We need the ring that shuts five blades into a hubless thruster rotor and also serves as the rotor's upper running face. The rotor's mid-plane is the datum.

Below it, the sleeve has a 194 mm bore and ends at 28 mm, 204 mm across. The blades' liner ends at 24 mm, between radii 85 and 96.75 mm. The magnets end at 26 mm and are 216 mm across. Far below, in the sleeve's flange from −26 to −38 mm, are five M4 threads on radius 91 mm; each blade has a hole in line.

Above it, the bearing has a 217.2 mm bore from 31.5 mm up and thrust pads at 38.3 mm, from radius 96 mm outward. Water flows through a 170 mm passage.

Speed is 1,900 rpm in seawater, thrust 500 N either way. Sixteen a year.

The bearing fixes the outside: a 216 mm journal and an end face at 38 mm, which leave 0.6 mm of radial and 0.3 mm of axial play. 316 lasts in moving seawater, but it can pit where the water stands and corrode in crevices, here round the spigot and under the screw heads. So the rotor is rinsed with fresh water after every dive, and a ring with a pitted track is replaced. Hollow bar wastes less metal than plate.

A 4 mm spigot of 193.94 mm enters the sleeve with 0.03 mm of radial play, so the journal runs true to the sleeve. Its end holds the blades down at 24 mm. The flange above starts at 28 mm, on the sleeve's end and 2 mm clear of the magnets.

Five M4 screws pass through on radius 91 mm. Their heads lie in counterbores 8 mm wide and 5 mm deep, whose outer edge is at 95 mm, just inside the track. With the heads at 33 mm, a 70 mm screw fills 11 mm of the thread and ends 1 mm short of the rotor's other face.

The model, in CadQuery:

```python
"""Rotor ring. It shuts the blades in, and is the rotor's upper running face."""

import cadquery as cq

CLEARANCE = {3: 3.4, 4: 4.5, 5: 5.5, 6: 6.6, 8: 9, 10: 11, 16: 17.5}  # ISO 273 medium

THROAT_R = 85
SLEEVE_BORE = 97
SLEEVE_H = 38
SLEEVE_TOP = 28
BLADE_TOP = 24
JOURNAL_R = 108
BLADE_BOLT_R = 91
BLADES = 5
C = 0.5  # edge break and lead-in

spigot = (
    cq.Workplane("XY")
    .workplane(offset=BLADE_TOP)
    .circle(SLEEVE_BORE - 0.03)
    .circle(THROAT_R)
    .extrude(SLEEVE_TOP - BLADE_TOP)
)
flange = (
    cq.Workplane("XY")
    .workplane(offset=SLEEVE_TOP)
    .circle(JOURNAL_R)
    .circle(THROAT_R)
    .extrude(SLEEVE_H - SLEEVE_TOP)
)

# Every rim is broken except the inside corner between spigot and flange
piece = (
    flange.union(spigot)
    .edges("%CIRCLE")
    .filter(lambda e: e.radius() > JOURNAL_R - 1 or abs(e.Center().z - SLEEVE_TOP) > 1)
    .chamfer(C)
)

# Counterbored blade bolt holes
result = (
    piece.faces(">Z")
    .workplane(origin=(0, 0, SLEEVE_H))
    .polarArray(BLADE_BOLT_R, 0, 360, BLADES)
    .cboreHole(CLEARANCE[4], 8, 5)
)
```
